- Upper deck of a light quadcopter, with the battery pack strapped on top by two straps 12 mm wide. The pack presses with 8 N at full throttle.
- Datum: frame centre, x toward the tail, mm.
- Rests on 5 mm posts with M3 threads at (±20.5, ±24.8) and (54.8, 0).
- At the nose, two uprights, each of two 1.5 sheets, stand 10 to 13 either side of the centre line. The outer sheet ends at x −26.4; the inner one slopes, and ends at x −32 at this plate's underside and −35 at its top. The plate must steady them sideways and press on the outer sheets' shoulders, which run on under it to x −22.8 and stand 0.2 above the posts.
- An upright antenna stem, 3.6 across, passes at x 60.2 and is fitted last, from behind.
- Propeller discs of 63.5 radius turn about (±67.4, ±81.8).
- Lightest practical; 1,000 a year.

A 1.5 mm phenolic sheet, drilled and routed in one set-up, is enough. At the rear waist, where windows leave 14.8 mm of width, the pack gives 4 N x 17.2 mm / (14.8 x 1.5² / 6) = 12 MPa. Sheet this thin also springs the 0.2 mm over the uprights' shoulders when the screws are tightened, and that keeps them from rattling.

The outline spreads to the four posts and draws in to about 24 mm at two waists, one between the post pairs and one behind them, where the straps go round. It stays outside the propeller discs. Windows between the load paths take out mass.

Two pockets open to the front take the uprights. They are 2.96 mm wide for 3.0 mm of plate, and the prongs beside them give enough to grip without cracking. That holds only for sheet of true thickness: stock 1.5 mm phenolic varies by 0.1 mm or more either way, so a pair can measure 2.8 mm and sit loose, or 3.2 mm and crack a prong. Measure the uprights' sheet in each batch, and route the pockets 0.04 mm narrower than the pair. At the tail an open fork of 3.9 mm lets the antenna stem in from behind.

The model, in CadQuery:

```python
"""Top plate."""

import math
import cadquery as cq

PLATE_T = 1.5                           # this plate, and each of the two sheets of an upright
MID_T = 2
ARM_T = 4
SHORT_STANDOFF = 14
LONG_STANDOFF = ARM_T + MID_T + SHORT_STANDOFF
CORNER_R = 0.8                          # least inside radius of the thin plates, but for the reliefs
BLEND_R = 1.5                           # where a lobe meets an edge
PUSH = 0.04                             # the pockets between the springy prongs are so much narrower than the uprights
RELIEF_R = 0.6                          # in the outer corner of each pocket, so that the upright's end bears flat
M3_HOLE = 3.2
ARM_ANGLE = 50.5                        # from the body's long axis
STANDOFF_R = 32.2
STANDOFF_LOBE = 4.2
TAIL_X = 54.8
ANTENNA_X, FORK_D = 60.2, 3.9
CAGE_GAP = LONG_STANDOFF                # takes a camera 20 wide
CAMERA_PLATE_Y = CAGE_GAP / 2           # inner face of each upright
CAGE_PLATE_Y = CAMERA_PLATE_Y + PLATE_T
CAGE_TAIL_X = -26.4                     # butts on the end of the top plate's pocket
POCKET_X, POCKET_Y, PRONG_Y = CAGE_TAIL_X - PUSH, CAMERA_PLATE_Y + PUSH / 2, CAGE_PLATE_Y + PLATE_T - PUSH / 2
TAIL_END = [(53, 10, 2), (54, 6, 2)]
TOP_EDGE = [(-30.4, 2, 1.5), (-29, 4.5, 1.2), (-33.6, 7.3, 3), (-33.9, POCKET_Y, 0.4), (POCKET_X, POCKET_Y, CORNER_R),
            (POCKET_X, PRONG_Y, 0), (-38.3, PRONG_Y, 0.3), (-38.3, 14.2, 0.5), (-25.6, 18.3, 2), (-23.3, 24, 0),
            (-17, 25.6, 0), (-5.8, 12.1, 3), (6.6, 12.1, 3), (17.4, 25, 0), (24.5, 25.5, 0), (25.5, 14.2, 2), (28, 11.9, 2), (42, 11.9, 20), *TAIL_END,
            (57.5, 3.8, 2), (59.6, 2.8, 0.5), (59.6, 1, 0)]
TOP_WINDOWS = [
    [(-27.6, 0, 0.8), (-21, -8.8, 0.8), (-21, 8.8, 0.8)],
    [(13.9, -6.6, 1.6), (18.4, -6.6, 1.6), (16.6, 0, 14), (18.4, 6.6, 1.6), (13.9, 6.6, 1.6)],
    [(19.4, 0, 5), (20.8, -4, 0.8), (26.6, 0, 0.8), (20.8, 4, 0.8)],
    [(43.2, 0, 0.8), (49, -4.3, 0.8), (50.2, 0, 5), (49, 4.3, 0.8)]]
TOP_WINDOW_PAIRS = [
    [(-17.7, 2.9, 1), (-6, 2.9, 0.9), (-14.2, 13.2, 1), (-17.7, 8.3, 2)],
    [(24, 6.3, 0.8), (29, 1.8, 2), (40.5, 1.8, 2), (45.7, 6.3, 0.8)]]
SIDES = (-1, 1)
CORNERS = [(-1, -1), (-1, 1), (1, 1), (1, -1)]


def on_arms(r):
    """The four places at r along the arms: front left, front right, rear right, rear left."""
    a = math.radians(ARM_ANGLE)
    return [(i * r * math.cos(a), j * r * math.sin(a)) for i, j in CORNERS]


def flipped(corners):
    return [(x, -y, r) for x, y, r in reversed(corners)]


def both_halves(half):
    """A half outline, closed by its mirror image."""
    return half + flipped([corner for corner in half if corner[1]])


def rounded(corners):
    """A sketch through corners (x, y, radius)."""
    points = [(x, y) for x, y, _ in corners]
    sketch = cq.Sketch().polygon(points + points[:1])
    for x, y, r in corners:
        if r:
            sketch.vertices(cq.selectors.NearestToPointSelector((x, y, 0))).fillet(r).reset()
    return sketch


def at_lobe(edge):
    """Whether an upright edge lies on the rim of a standoff's lobe."""
    p = edge.Center()
    return any(math.dist((p.x, p.y), c) < STANDOFF_LOBE + 0.01 for c in on_arms(STANDOFF_R))


TOP_SCREWS = on_arms(STANDOFF_R) + [(TAIL_X, 0)]

plate = cq.Workplane("XY").placeSketch(rounded(both_halves(TOP_EDGE))).extrude(PLATE_T)
for x, y in on_arms(STANDOFF_R):
    lobe = cq.Workplane(cq.Plane(origin=(x, y, 0), xDir=(-x, -y, 0), normal=(0, 0, 1)))
    plate = plate.union(lobe.circle(STANDOFF_LOBE).extrude(PLATE_T))
plate = plate.edges("|Z").filter(at_lobe).fillet(BLEND_R)

# The fork in which the antenna's stem stands
plate = plate.cut(cq.Workplane("XY").center(ANTENNA_X, 0).circle(FORK_D / 2).extrude(PLATE_T))

reliefs = [(POCKET_X - RELIEF_R, s * PRONG_Y) for s in SIDES]
plate = plate.cut(cq.Workplane("XY").pushPoints(reliefs).circle(RELIEF_R).extrude(PLATE_T))

windows = [rounded(w) for w in TOP_WINDOWS + TOP_WINDOW_PAIRS + [flipped(w) for w in TOP_WINDOW_PAIRS]]
plate = plate.cut(cq.Workplane("XY").placeSketch(*windows).extrude(PLATE_T))

plate = plate.cut(cq.Workplane("XY").pushPoints(TOP_SCREWS).circle(M3_HOLE / 2).extrude(PLATE_T))

result = plate
```
